A 200 kg helicopter stands on two runners, and this is the left one, which also ties the front and rear legs together. With x measured aft from the mast, it touches level ground from x = -782 to 764 mm, 550 mm left of the middle plane, then turns up and back toward the hull at about 42 degrees to the ground run in front and 40 degrees behind, leaning inward; there it meets leg tubes of 30 mm outside and 26.4 mm bore, which begin 220 mm above the bends and have a 6.6 mm cross hole at 290 mm. Landings on grass and gravel give 981 N upward at each end, 1.1 kN of pull along it and up to 210 Nm of bending where the leg tubes begin; 30 are needed a year.

The runner and its two upturned ends can be one tube, so there is no joint at the ground, where stones strike. The legs' bore of 26.4 mm sets the outside at 26 mm. With a 3.5 mm wall the section modulus is 1,233 mm³, and 210 Nm gives 170 MPa where the leg takes over. 6061-T6 yields near 240 MPa, so it holds at about a third of steel's weight.

Both bends have a radius of 52 mm, twice the diameter, which keeps the upturned ends compact. The tube is bent soft, because it would crack at that radius in the hard state. It is then solution-treated, quenched and aged to T6; ageing alone would leave it too weak for the 170 MPa. The ends run 330 mm past the bends, so 110 mm lies inside each leg. One 6.6 mm cross hole at each end takes an M6 bolt. Paint keeps out wet and grit.

The part in CadQuery (millimetres):

```python
"""Left skid."""

import math
import cadquery as cq

NOSE_X = -1237
HULL = [  # x, half width, bottom, widest line, top, fullness
    (NOSE_X, 0, 830, 830, 830, 2.0),
    (-1197, 78, 736, 828, 915, 2.1),
    (-1150, 114, 681, 822, 956, 2.17),
    (-1055, 160, 613, 812, 1016, 2.25),
    (-910, 204, 555, 808, 1091, 2.33),
    (-770, 232, 519, 808, 1148, 2.4),
    (-560, 258, 481, 810, 1208, 2.45),
    (-275, 274, 451, 812, 1256, 2.45),
    (-50, 275, 445, 817, 1266, 2.45),
    (155, 264, 460, 828, 1251, 2.45),
    (375, 240, 515, 850, 1209, 2.45),
    (590, 206, 611, 882, 1159, 2.4),
    (810, 168, 676, 895, 1106, 2.35),
    (1000, 139, 699, 888, 1064, 2.3),
    (1170, 118, 709, 875, 1029, 2.25),
    (1460, 90, 716, 850, 975, 2.2),
    (1680, 73, 722, 830, 934, 2.15),
    (1830, 63, 733, 821, 906, 2.1),
    (2000, 53, 745, 810, 874, 2.0),
    (2200, 43, 752, 797, 842, 2.0),
]
SKID_D, SKID_WALL, SKID_BEND, SKID_Y = 26, 3.5, 52, 550  # the corners are as tight as the tube bends
LEGS = {  # heel: where the skid starts to bend; knee: x and z of the cross tube
    "front": dict(heel=-782, knee=(-135, 668), roots=((-278, 686), (263, 680))),
    "rear": dict(heel=764, knee=(160, 532), roots=((-43, 542), (285, 548))),
}
SKID_BOLT_AT = 290
SKID_END = 330
SPAR_D = 30
CLEAR = {3: 3.4, 4: 4.5, 5: 5.5, 6: 6.6, 8: 9, 10: 11, 14: 15}  # ISO 273 clearance holes


def curve(knots, rows):
    """A natural cubic spline through the rows, as a function of the knots' parameter."""
    steps = [b - a for a, b in zip(knots, knots[1:])]
    columns = []
    for values in zip(*rows):
        lead, rest = [0], [0]
        for i in range(1, len(steps)):
            pivot = 2 * (steps[i - 1] + steps[i]) - steps[i - 1] * lead[-1]
            kink = 6 * ((values[i + 1] - values[i]) / steps[i] - (values[i] - values[i - 1]) / steps[i - 1])
            lead.append(steps[i] / pivot)
            rest.append((kink - steps[i - 1] * rest[-1]) / pivot)
        bends = [0]
        for a, b in zip(lead[::-1], rest[::-1]):
            bends.append(b - a * bends[-1])
        columns.append((values, bends[::-1]))

    def at(t):
        i = min(max(sum(knot <= t for knot in knots) - 1, 0), len(steps) - 1)
        b = (t - knots[i]) / steps[i]
        a = 1 - b
        return [a * v[i] + b * v[i + 1] + ((a**3 - a) * m[i] + (b**3 - b) * m[i + 1]) * steps[i] ** 2 / 6 for v, m in columns]

    return at


def squareness(fullness):
    """0 for an ellipse (fullness 2), 1 for a rectangle."""
    corner = 0.25 ** (1 / fullness)
    return (2 * corner - 1) / corner**2


def station(x):
    return math.sqrt(x - NOSE_X)


hull_row = curve([station(row[0]) for row in HULL], [row[1:] for row in HULL])


def half_width(x, z):
    half, bottom, widest, top, fullness = hull_row(station(x))
    high, egg = (top - bottom) / 2, widest - (bottom + top) / 2
    c = max(-1, min(1, 2 * (z - widest) / (high + math.sqrt(high * high - 4 * egg * (z - widest)))))
    return half * math.sqrt((1 - c * c) / (1 - squareness(fullness) * c * c))


def in_plane(origin, out, x, z):
    return cq.Vector(x, origin.y - ((x - origin.x) * out.x + (z - origin.z) * out.z) / out.y, z)


def leg(name):
    """The left leg: its middle plane (X along the spar from the end of the skid's bend, Z outward), and where the skid starts to bend."""
    sizes = LEGS[name]
    heel = cq.Vector(sizes["heel"], -SKID_Y, SKID_D / 2)
    way = cq.Vector(math.copysign(1, sizes["heel"]), 0, 0)
    a, b = (cq.Vector(x, -half_width(x, z), z) for x, z in sizes["roots"])
    corner = heel
    for _ in range(20):
        out = (b - corner).cross(a - corner).normalized()
        knee = in_plane(corner, out, *sizes["knee"])
        along = (knee - corner).normalized()
        reach = SKID_BEND * math.tan(way.getAngle(along) / 2)
        corner = heel + way * reach
    return cq.Plane(origin=corner + along * reach, xDir=along, normal=out), heel


front, toe = leg("front")
rear, heel = leg("rear")
front_end = front.toWorldCoords((SKID_END, 0, 0))
rear_end = rear.toWorldCoords((SKID_END, 0, 0))

path = cq.Wire.assembleEdges([
    cq.Edge.makeLine(front_end, front.origin),
    cq.Edge.makeTangentArc(front.origin, front.xDir * -1, toe),
    cq.Edge.makeLine(toe, heel),
    cq.Edge.makeTangentArc(heel, cq.Vector(1, 0, 0), rear.origin),
    cq.Edge.makeLine(rear.origin, rear_end),
])

skid = (
    cq.Workplane(cq.Plane(origin=front_end, xDir=front.zDir, normal=front.xDir * -1))
    .circle(SKID_D / 2)
    .circle(SKID_D / 2 - SKID_WALL)
    .sweep(path)
)

for place in (front, rear):
    bolt = cq.Plane(origin=place.toWorldCoords((SKID_BOLT_AT, 0, 0)), xDir=place.xDir, normal=place.yDir)
    skid = skid.cut(cq.Workplane(bolt).circle(CLEAR[6] / 2).extrude(SPAR_D / 2, both=True))

result = skid
```
